- Closes the upper end of a small air cylinder and guides its piston rod. Heights are from the clamp's base.
- Body: a 16 mm cylinder up to a step at 72.3, then a 13 mm bore, whose mouth tapers from 13.8 mm over the first 1.6 mm to let the O-ring in. The part goes in from below and must stay put under 6 bar.
- Rod: 5.97 mm, hard-chromed, stroke 25.4 mm.
- Bought seals: O-ring 10 x 1.5 toward the body; rod seal with wiper, 6 x 9.2 x 2.6.
- Piston: its top rises to 58.65 and must not touch.
- Air enters the 16 mm cylinder from the side through a 5 mm port centred at 69.
- Fork on the rod: a 6.5 mm boss comes down to 76.8; above 81.3 the fork fills the bore.
- Dust falls in from above. 1,500 a year.

Brass C360 runs well against chromed steel and turns quickly, so the gland is its own rod bearing, 12.3 mm long with a 6 mm bore. Bearing, seal grooves and press seat are cut in one chucking and share an axis.

A flange, 15.9 mm and 1.5 thick, stops the part against the body's step. Air pressure pushes it the same way, so the press fit of 0.04 mm only has to locate it. Below the flange, a 12 mm sleeve leaves a 2 mm ring for the air and ends 0.65 mm above the piston.

The O-ring sits near the top on a 10.6 mm root, squeezed by 20%. A well of 8 mm, 4.5 deep, takes the fork's boss. Under it, the bore is opened to 7.4 mm, which gives the seal's wiper lip room.

The model, in OpenSCAD:

```openscad
// Gland, upright; z = 0 is its lower face, 59.3 mm above the clamp's base.

$fn = 96;

edge_break = 0.3;
gland_press = 0.04;
rod_bore = 6;
bore_d = 16;
gland_d = 13;
gland_l = 21;
gland_nose_d = 12.9;
gland_sleeve_d = 12;
gland_sleeve_l = 11.5;
gland_flange_d = 15.9;
gland_flange_t = 1.5;
gland_shoulder = gland_sleeve_l + gland_flange_t;
gland_well_d = 8;
gland_well_depth = 4.5;  // takes the fork's boss when the rod is fully down
gland_groove = [10.6, 18, 2];  // O-ring 10 x 1.5
gland_land = 0.4;  // behind the groove a slack land, then a taper up to the press seat
gland_taper_l = 0.4;
rod_seal_groove = [9.2, 12.3, 3];
wiper_bore = 7.4;
lead_in_l = 0.8;
lead_in_angle = 20;
eps = 0.01;

land_start = gland_groove[1] - gland_land;
seal_end = rod_seal_groove[1] + rod_seal_groove[2];
lead = lead_in_l * tan(lead_in_angle);

// Half section of a turned groove, from its root to the diameter reach_d.
module groove_section(groove, reach_d) {
    translate([min(groove[0], reach_d) / 2, groove[1]])
        square([abs(reach_d - groove[0]) / 2, groove[2]]);
}

module body_section() {
    polygon([
        [0, 0], [gland_sleeve_d / 2 - edge_break, 0],
        [gland_sleeve_d / 2, edge_break], [gland_sleeve_d / 2, gland_sleeve_l],
        [gland_flange_d / 2, gland_sleeve_l], [gland_flange_d / 2, gland_shoulder],
        [(gland_d + gland_press) / 2, gland_shoulder],
        [(gland_d + gland_press) / 2, land_start - gland_taper_l],
        [gland_nose_d / 2, land_start], [gland_nose_d / 2, gland_l - lead_in_l],
        [gland_nose_d / 2 - lead, gland_l], [0, gland_l]
    ]);
}

// Rod bearing, seal groove, wiper's way out, and the well for the fork
module bore_section() {
    translate([-eps, -eps])
        square([rod_bore / 2 + eps, gland_l + 2 * eps]);
    polygon([
        [-eps, -eps], [rod_bore / 2 + edge_break + eps, -eps],
        [rod_bore / 2, edge_break], [-eps, edge_break]
    ]);
    groove_section(rod_seal_groove, 0);
    translate([-eps, seal_end - eps])
        square([wiper_bore / 2 + eps, gland_well_depth + eps]);
    translate([-eps, gland_l - gland_well_depth])
        square([gland_well_d / 2 + eps, gland_well_depth + eps]);
    polygon([
        [-eps, gland_l - edge_break], [gland_well_d / 2, gland_l - edge_break],
        [gland_well_d / 2 + edge_break + eps, gland_l + eps], [-eps, gland_l + eps]
    ]);
}

rotate_extrude()
    difference() {
        body_section();
        groove_section(gland_groove, bore_d);
        bore_section();
    }
```
